- Finger hold on the lanyard of a pocket wrench: the user pulls it to draw the tool out.
- Cord: braided nylon, 4 mm, doubled, so two legs pass through side by side.
- Below it, the cord's first knot is 10.8 mm across at its end and 13.4 mm at its middle; the bead must not slip over it.
- It should stay where it is pushed on the cord, and not chafe it.
- Wet or cold fingers, sweat, and knocks against keys.
- 1,500 a year; it is on show, on a premium tool.

Two 4 mm legs measure 8 mm side by side. A 7 mm bore squeezes them enough to hold the bead in place and is far too small for the knot. Its edges are chamfered 0.7 mm to spare the cord.

Outside, the bead is 13 mm across and 15.5 mm long, enough for two fingers. Two raised bands, 6 mm long, each carry 12 slanted grooves 0.45 mm deep, which grip against both pulling and twisting. Between the bands the bead narrows to a 10 mm waist. The groove cutter runs out there, and 1.5 mm of wall is left around the bore.

It is turned from titanium grade 2 bar, the grooves are milled, and it is polished. Sweat doesn't stain it.

CAD program (CadQuery, mm):

```python
"""Bead."""

import cadquery as cq

FLUTE_R = 0.75
BEAD_D, BEAD_L, BAND_L, WAIST_D, BEAD_CHAMFER = 13, 15.5, 6, 10, 0.7
BEAD_BORE = 7
BEAD_GROOVES, BEAD_LEAD, BEAD_GROOVE_DEPTH = 12, 60, 0.45


def bead_groove():
    """The centre line of one groove, about the middle of its band."""
    helix = cq.Wire.makeHelix(
        BEAD_LEAD,
        BAND_L,
        BEAD_D / 2 + FLUTE_R - BEAD_GROOVE_DEPTH,
        cq.Vector(0, 0, -BAND_L / 2),
    )
    return helix.rotate(cq.Vector(0, 0, 0), cq.Vector(0, 0, 1), -180 * BAND_L / BEAD_LEAD)


path = bead_groove()
groove = (
    cq.Workplane(cq.Plane(origin=path.positionAt(0), normal=path.tangentAt(0)))
    .circle(FLUTE_R)
    .sweep(path, isFrenet=True)
)

band = cq.Workplane("XY").cylinder(BAND_L, BEAD_D / 2).edges("%CIRCLE").chamfer(BEAD_CHAMFER)
for i in range(BEAD_GROOVES):
    band = band.cut(groove.rotate((0, 0, 0), (0, 0, 1), i * 360 / BEAD_GROOVES))

bead = cq.Workplane("XY").cylinder(BEAD_L - BAND_L, WAIST_D / 2)
for side in (-1, 1):
    bead = bead.union(band.translate((0, 0, side * (BEAD_L - BAND_L) / 2)))
bead = (
    bead.faces(">Z")
    .workplane(origin=(0, 0, 0))
    .hole(BEAD_BORE)
    .edges(cq.selectors.RadiusNthSelector(0))
    .chamfer(BEAD_CHAMFER)
)

result = bead
```
